In the base drive of a robot, this wheel takes the motor's turning from a pinion (module 1.5, 22 teeth, 16 mm wide, 84 mm centre distance) and passes it to a hollow reducer's input at 90 : 22. That input offers a 42 mm spigot and a flat 90 mm flange with six M5 threads on 78 mm; measured from the flange, the pinion's teeth span −1 to 15 mm, and a bearing of 50 mm bore must be carried at 22 to 29 mm. A fixed cable tube of 36 mm runs through the middle, the wheel passes up to 38 N m at about 700 rpm in grease, and 400 are needed a year.

A ratio of 90 : 22 at 84 mm centres and module 1.5 means 90 teeth. The tooth force is 38 / 0.0675 = 560 N. On a 14 mm face that bends the teeth at about 60 MPa, so wear decides the material, not strength. I use 16MnCr5, turned, hobbed and case-hardened 0.4 mm deep.

The face is 14 mm against the pinion's 16, so it stays covered if either sits up to 1 mm off.

One straight 42 mm bore centres the wheel on the reducer's spigot and leaves 3 mm all round the cable tube. Above the teeth, a 54 mm neck ends in a shoulder at 22 mm, and the 50 mm bearing seat follows. Bore and seat are ground after hardening, so that teeth, reducer and bearing share an axis. Six 5.5 mm holes take the screws, well inside the tooth roots.

CAD program (CadQuery, mm):

```python
"""J1 centre gear."""

import math
import cadquery as cq


def polar(r, angle):
    return r * math.cos(math.radians(angle)), r * math.sin(math.radians(angle))


def circle_of(pcd, count, start=0):
    return [polar(pcd / 2, start + 360 * k / count) for k in range(count)]


LEAD = 0.5
CLEAR = {3: 3.4, 4: 4.5, 5: 5.5, 6: 6.6, 8: 9, 10: 11, 12: 13.5}
BEARING_6810 = (50, 65, 7)
J1_GEAR = (1.5, 90, 14)
BACKLASH = 0.08
J1_GEAR_Z = 165
J1_GEAR_BOLTS = circle_of(78, 6)
J1_BEARING_Z = 187


def tip(gear):
    return gear[0] * (gear[1] + 2)


# (radius, height) points, chamfers included
J1_GEAR_BLANK = [
    (21, LEAD),
    (21 + LEAD, 0),
    (tip(J1_GEAR) / 2, 0),
    (tip(J1_GEAR) / 2, J1_GEAR[2]),
    (27 + 1, J1_GEAR[2]),
    (27, J1_GEAR[2] + 1),
    (27, J1_BEARING_Z - J1_GEAR_Z),
    (BEARING_6810[0] / 2, J1_BEARING_Z - J1_GEAR_Z),
    (BEARING_6810[0] / 2, 29 - LEAD),
    (BEARING_6810[0] / 2 - LEAD, 29),
    (21 + LEAD, 29),
    (21, 29 - LEAD),
]


def tooth_gaps(gear):
    """Involute tooth gaps, 20 degrees, with a tooth on +x."""
    module, teeth, width = gear
    pitch, pressure = module * teeth / 2, math.radians(20)
    base, root, top = pitch * math.cos(pressure), pitch - 1.25 * module, pitch + 1.2 * module

    def flank(r, side):
        roll = math.acos(min(base / r, 1))
        half = math.pi / (2 * teeth) + BACKLASH / (2 * pitch) + math.tan(roll) - roll - math.tan(pressure) + pressure
        return polar(r, 180 / teeth + side * math.degrees(half))

    start = max(base, root + 0.1)
    gap = (
        cq.Workplane("XY")
        .moveTo(*flank(start, 1))
        .threePointArc(flank(pitch, 1), flank(top, 1))
        .lineTo(*flank(top, -1))
        .threePointArc(flank(pitch, -1), flank(start, -1))
        .lineTo(*flank(root, -1))
        .lineTo(*flank(root, 1))
        .close()
        .extrude(width)
        .val()
    )
    return cq.Workplane("XY").polarArray(0, 0, 360, teeth).eachpoint(lambda loc: gap.moved(loc))


gear = cq.Workplane("XZ").polyline(J1_GEAR_BLANK).close().revolve(360, (0, 0, 0), (0, 1, 0))

# screw holes
screw_holes = cq.Workplane("XY", origin=(0, 0, -0.5)).pushPoints(J1_GEAR_BOLTS).circle(CLEAR[5] / 2).extrude(J1_GEAR[2] + 1)

result = gear.cut(screw_holes).cut(tooth_gaps(J1_GEAR))
```
